A robot wrist ends in a reducer's output carrier, 82 mm across, with twelve M6 threads on a 65 mm circle, the first at 15°; we need the piece that turns this into a standard tool face, ISO 9409-1-80-6-M8, 12 mm in front of the carrier, with the standard's pin hole at 0°. It carries 88 kg of tool and a peak torque of 610 N m, while the reducer's fixed case, 96 mm across, ends 4 mm behind the carrier's face. A setting gauge with a 6 mm peg must find the rim at 180°, 6 mm behind the tool face, and 400 are needed a year.

The standard fixes the front: 100 mm outside, a 50 mm bore, six M8 on 80 mm and an 8 mm pin hole. What is left is how to hold it in 12 mm of depth.

I turn it from C45 bar, so that the bore, the rim and the rear recess share one axis. The recess is 82 mm wide and 3 mm deep and centres the flange on the carrier. Its skirt ends 1 mm short of the fixed case.

Twelve M6 go in from the front with their heads sunk 6.5 mm, which leaves 5.5 mm of steel under them and a clear tool face. They must be class 12.9: at 15 kN each they hold 12 x 15 x 0.15 x 32.5 = 880 N m by friction, against 610, while class 8.8, at about 10 kN, would slip at 585. The M8 threads sit midway between the sunk heads, with 2.5 mm of wall. They run right through, but only the front 12 mm is full thread. The gauge's seat is a reamed hole in the rim.

CAD program (CadQuery, mm):

```python
"""Tool flange."""

import math
import cadquery as cq

STOCK = 3  # on machined faces of castings
LEAD = 0.5  # lead-in chamfers
POINT = 140  # drill point
ZERO_SEAT = 6


def tip(d):
    return d / 2 / math.tan(math.radians(POINT / 2))


# ISO 9409-1-80-6-M8
TOOL_FLANGE = [
    (50 - LEAD, -15), (50, -15 + LEAD), (50, -LEAD), (50 - LEAD, 0),
    (25 + LEAD, 0), (25, -LEAD), (25, -6),
    (12 + LEAD, -6), (12, -6 - LEAD), (12, -12 + LEAD), (12 + LEAD, -12),
    (41, -12), (41, -15 + LEAD), (41 + LEAD, -15),
]

flange = cq.Workplane("XZ").polyline(TOOL_FLANGE).close().revolve(360, (0, 0), (0, 1))

# counterbored M6 clearance holes
flange = (
    flange.faces(">Z").workplane(origin=(0, 0, 0))
    .polarArray(65 / 2, 15, 360, 12)
    .cboreHole(6.6, 11, 6.5)
)

# M8 taps
flange = (
    flange.faces(">Z").workplane(origin=(0, 0, 0))
    .polarArray(80 / 2, 30, 360, 6)
    .hole(8)
)

# locating pin
flange = (
    flange.faces(">Z").workplane(origin=(0, 0, 0))
    .pushPoints([(40, 0)])
    .hole(8)
)

# reamed zero seat in the rim, with its pilot drill
drill = ZERO_SEAT - 0.2
zero_seat = (
    cq.Workplane("XZ", origin=(-50, 0, -6))
    .polyline([
        (-STOCK, 0), (-STOCK, ZERO_SEAT / 2), (6, ZERO_SEAT / 2),
        (6, drill / 2), (8, drill / 2), (8 + tip(drill), 0),
    ])
    .close()
    .revolve(360, (0, 0), (1, 0))
)

result = flange.cut(zero_seat)
```
